Film 500 wide is stretched between two rubber-covered rollers, and this is the body of each roller.

What it meets:
- a rubber sleeve, 55 inside and 60 outside, vulcanised on over the full 520 length;
- a steel plug in each end, 49.54 diameter and 30 long, with a 55 flange that seats on the end face. The plugs are pressed in and carry the shafts.

What it sees: up to 420 rpm, 4.5 N m of torque, and up to 450 N of film pull, when film snags, spread along its length. The shafts must run true to the rubber. Indoors; 600 a year.

A roller this size needs a light, straight body with two good seats, so I start from precision steel tube, 55 x 3, sawn to 520. That leaves 10 beyond the film at each end, and the outside needs no turning before the rubber goes on.

Bending is no issue: 450 N over 520 gives 29 N m and about 5 MPa, with 0.02 of sag.

The raw bore of 49 is not accurate enough to centre a shaft. Both ends are ground to 49.5 for 32, two more than the plug's length, so the flange seats before the plug reaches the step. The 0.04 of interference stretches the wall to about 170 MPa, below yield. It grips with well over 100 N m, far above the 4.5 needed, so no weld or pin is required and the ends stay true.

CAD program (FreeCAD, mm):

```python
"""Roller tube."""

import FreeCAD as App
import Part
from FreeCAD import Vector

ROLLER_TUBE = (55, 3)
ROLLER_Z = (687, 1207)
ROLLER_SEAT = 49.5
ROLLER_SEAT_L = 30


def make_ring(bore, d, length):
    ring = Part.makeCylinder(d / 2, length)
    return ring.cut(Part.makeCylinder(bore / 2, length))


ROLLER_L = ROLLER_Z[1] - ROLLER_Z[0]

tube = make_ring(ROLLER_TUBE[0] - 2 * ROLLER_TUBE[1], ROLLER_TUBE[0], ROLLER_L)
for z in (0, ROLLER_L - ROLLER_SEAT_L - 2):
    tube = tube.cut(Part.makeCylinder(ROLLER_SEAT / 2, ROLLER_SEAT_L + 2, Vector(0, 0, z)))

result = tube
Part.show(result)
```
